- Fixes one end of an open toothed belt to a robot carriage. Datum: the carriage plate's underside, on the belt's centre line.
- Belt: HTD 8M, 20 mm wide, teeth down; the land between its teeth lies 3.8 below the datum. A lid fills the space above.
- Plate: two M5 screws from above, 15 either side of the centre line. The lid has four M3 screws, at 15 across and 16 along from its middle.
- The belt's other end sits in a sliding block, 16 mm away at first. It runs on two 6 mm pins, 17 apart and 14 below the datum, pressed in here. An M5 x 60 screw between them draws it in, turned from this part's far end.
- A steel flag, 2.5 thick, sits underneath on two M3 screws, 15 apart, and passes 1 mm over a switch whose top is 24 below the datum.
- Belt pull up to 790 N.
- 600 a year.

The heights are settled from both sides. The belt's land gives the top. Switch, gap and flag put the underside at 24 − 1 − 2.5 = 20.5 mm below the plate, so the block is 16.7 high.

It is milled from 6061-T6 flat bar, 40 wide and 56 long, which holds seven teeth. Each tooth takes 790 / 7 = 113 N. The grooves are 6 wide and 3.6 deep with round floors, cut straight across.

All threads for plate and lid stand beside the belt, so nothing pierces it. The two pins press 15 mm deep into reamed holes. The tension screw's head sits 26 mm down a counterbore. From there the screw crosses 30 mm of clamp and the 16 mm gap, and starts with 14 mm of thread in the sliding block. Two short M3 threads underneath hold the flag.

The model, in build123d:

```python
"""Belt clamp. z = 0 is its underside, 20.5 below the carriage plate; x runs across the belt, y along it toward the sliding block.

PULLEY_Z, CLAMP_BOTTOM and CLAMP_TOP are heights over the robot's mounting face, where the plate's underside lies at 54.
"""

import math
from build123d import *

PITCH = {3: 0.5, 4: 0.7, 5: 0.8, 6: 1, 8: 1.25}
CORE = {3: 2.5, 4: 3.3, 5: 4.2, 6: 5, 8: 6.8}
CLEAR = {3: 3.4, 4: 4.5, 5: 5.5, 8: 9}
SINK = {3: (6.5, 3.4), 4: (8, 4.4), 5: (9.5, 5.4), 8: (14, 5.4)}  # counterbores; M8 takes the low head of DIN 7984
RUN_OUT = 3  # pitches of drilled hole under a blind thread
DOWEL_RUN_OUT = 0.8
BELT_PITCH = 8
BELT_LAND = 0.686
PULLEY_TEETH, PULLEY_Z = 18, 28
FEED = PULLEY_TEETH * BELT_PITCH  # mm a turn
PULLEY_R = FEED / (2 * math.pi)
CLAMP_W, CLAMP_TEETH, CLAMP_BOTTOM = 40, 7, 33.5
CLAMP_L = CLAMP_TEETH * BELT_PITCH
CLAMP_TOP = PULLEY_Z + PULLEY_R - BELT_LAND
CLAMP_H = CLAMP_TOP - CLAMP_BOTTOM
CLAMP_GROOVE_D, CLAMP_GROOVE_DEEP = 6, 3.6
CLAMP_GROOVE_YS = [(k - CLAMP_TEETH // 2) * BELT_PITCH for k in range(CLAMP_TEETH)]
CLAMP_HOLE_X = 15
LID_HOLES = [(s * CLAMP_HOLE_X, t * 2 * BELT_PITCH) for s in (-1, 1) for t in (-1, 1)]
CLAMP_HOLES = [(s * CLAMP_HOLE_X, 0) for s in (-1, 1)]
TENSION_Z = 6.5
TENSION_SINK = 26
GUIDE_D = 6
GUIDE_X = 8.5
GUIDE_DEEP = 15
GUIDE_SEAT = GUIDE_D - 0.02
GUIDE_PILOT = GUIDE_D - 0.2
FLAG_HOLE_X, FLAG_THREAD = 7.5, 7
Y = Vector(0, 1, 0)
Z = Vector(0, 0, 1)
UP = (Align.CENTER, Align.CENTER, Align.MIN)
DOWN = (Align.CENTER, Align.CENTER, Align.MAX)
ALONG_X = Plane.YZ  # sketches in y and z


def facing(normal, points):
    """Places for holes that enter a face with this outward normal."""
    return Locations(*[Plane(origin=p, z_dir=normal).location for p in points])


def drill(d, depth):
    Cylinder(d / 2, depth, align=DOWN, mode=Mode.SUBTRACT)


def tap(m, depth, run_out=RUN_OUT):
    """A blind thread over its drilled run-out."""
    drill(m, depth)
    drill(CORE[m], depth + run_out * PITCH[m])


def counterbore(m, through, depth=None):
    drill(CLEAR[m], through)
    drill(SINK[m][0], depth or SINK[m][1])


def toothed_block():
    with BuildPart() as clamp:
        Box(CLAMP_W, CLAMP_L, CLAMP_H, align=UP)
        with BuildSketch(ALONG_X):
            with Locations(*[(y, CLAMP_H) for y in CLAMP_GROOVE_YS]):
                SlotOverall(2 * CLAMP_GROOVE_DEEP, CLAMP_GROOVE_D, rotation=90)
        extrude(amount=CLAMP_W / 2, both=True, mode=Mode.SUBTRACT)
        with facing(-Z, [(x, y, 0) for x, y in LID_HOLES]):
            drill(3, CLAMP_H)
    return clamp.part


with BuildPart() as clamp:
    add(toothed_block())
    with facing(-Z, [(x, y, 0) for x, y in CLAMP_HOLES]):
        drill(5, CLAMP_H)
    with facing(Y, [(s * GUIDE_X, CLAMP_L / 2, TENSION_Z) for s in (-1, 1)]):
        drill(GUIDE_SEAT, GUIDE_DEEP)
        drill(GUIDE_PILOT, GUIDE_DEEP + DOWEL_RUN_OUT)
    with facing(-Y, [(0, -CLAMP_L / 2, TENSION_Z)]):
        counterbore(5, CLAMP_L, TENSION_SINK)
    with facing(-Z, [(s * FLAG_HOLE_X, 0, 0) for s in (-1, 1)]):
        tap(3, FLAG_THREAD)

result = clamp.part
```
